The clear column of a protein skimmer is joined to its base by this flange, which the owner must be able to release without tools and without losing a screw. From the column's axis, the body's foot is a blown acrylic barrel, 125 mm outside with a nominal 3 mm wall, fixed on for good; the pump inside reaches out to 58 mm and must pass through when the column is lifted. Four M6 thumbscrews stay in the base at 72.5 mm radius, at 51, 145, 231 and 325 degrees when the column is in its working position. They have 15.5 mm heads, 10 mm shoulders and 12 mm of thread, of which the base needs 6 mm. The base is a bowed plate, 151 x 140 mm. Lifted full of water, the column pulls with 45 N, under seawater. 1,500 are made yearly.

Keyholes let the screws stay where they are: slacken, turn, lift. The flange is routed from 4 mm acrylic sheet, which cements to the acrylic body and leaves 8 mm of each thumbscrew for the base.

- **Keyholes:** 16.5 mm wide ends, so the 15.5 mm heads pass. From there a 6.6 mm slot runs 8 degrees to the working position, about 10 mm of travel at 72.5 mm radius. The slot's end stops the turn.
- **Body's seat:** a recess 125.8 mm across and 1 mm deep centres the barrel, with play for a blown surface and gap-filling cement. The foot's ring has π/4 x (125² - 119²) = 1,150 mm², so 45 N gives only 0.04 MPa.
- **Opening:** 119 mm, level with the body's bore, which clears the pump by 1.5 mm a side.
- **Outline:** 148 x 137 mm with bowed sides, just inside the base. About 3 mm of sheet remains outside the wide ends.

The model, in CadQuery:

```python
"""Flange."""

from math import cos, radians, sin
import cadquery as cq

WALL = 3
BLOWN_PLAY = 0.8
FLANGE_T, FLANGE_SIZE, FLANGE_CORNERS, FLANGE_SEAT = 4, (148, 137), (127, 116), 1
SHANK_SLOT = 6.6
KEY_R, KEY_ANGLE, KEY_D, TWIST = 72.5, 43, 16.5, 8
KEYHOLES = [KEY_ANGLE, 180 - KEY_ANGLE, 180 + KEY_ANGLE, -KEY_ANGLE]
BODY_D = 125


def polar(r, angle):
    return r * cos(radians(angle)), r * sin(radians(angle))


def bowed(size, corners):
    """A rectangle whose four sides bow outward."""
    x, y = corners[0] / 2, corners[1] / 2
    return (
        cq.Workplane("XY")
        .moveTo(x, -y)
        .threePointArc((size[0] / 2, 0), (x, y))
        .threePointArc((0, size[1] / 2), (-x, y))
        .threePointArc((-size[0] / 2, 0), (-x, -y))
        .threePointArc((0, -size[1] / 2), (x, -y))
        .close()
    )


def keyhole(angle):
    """A round hole with a curved slot leading out of it."""
    inner, outer = KEY_R - SHANK_SLOT / 2, KEY_R + SHANK_SLOT / 2
    slot = (
        cq.Workplane("XY")
        .moveTo(*polar(outer, angle))
        .threePointArc(polar(outer, angle + TWIST / 2), polar(outer, angle + TWIST))
        .tangentArcPoint(polar(inner, angle + TWIST), relative=False)
        .threePointArc(polar(inner, angle + TWIST / 2), polar(inner, angle))
        .close()
        .extrude(FLANGE_T)
    )
    head = cq.Workplane("XY").moveTo(*polar(KEY_R, angle)).circle(KEY_D / 2).extrude(FLANGE_T)
    return head.union(slot)


flange = bowed(FLANGE_SIZE, FLANGE_CORNERS).extrude(FLANGE_T).edges("|Z").fillet(2)
flange = flange.cut(cq.Workplane("XY").circle(BODY_D / 2 - WALL).extrude(FLANGE_T))
for angle in KEYHOLES:
    flange = flange.cut(keyhole(angle))
flange = flange.cut(
    cq.Workplane("XY")
    .workplane(offset=FLANGE_T)
    .circle((BODY_D + BLOWN_PLAY) / 2)
    .extrude(-FLANGE_SEAT)
)

result = flange
```
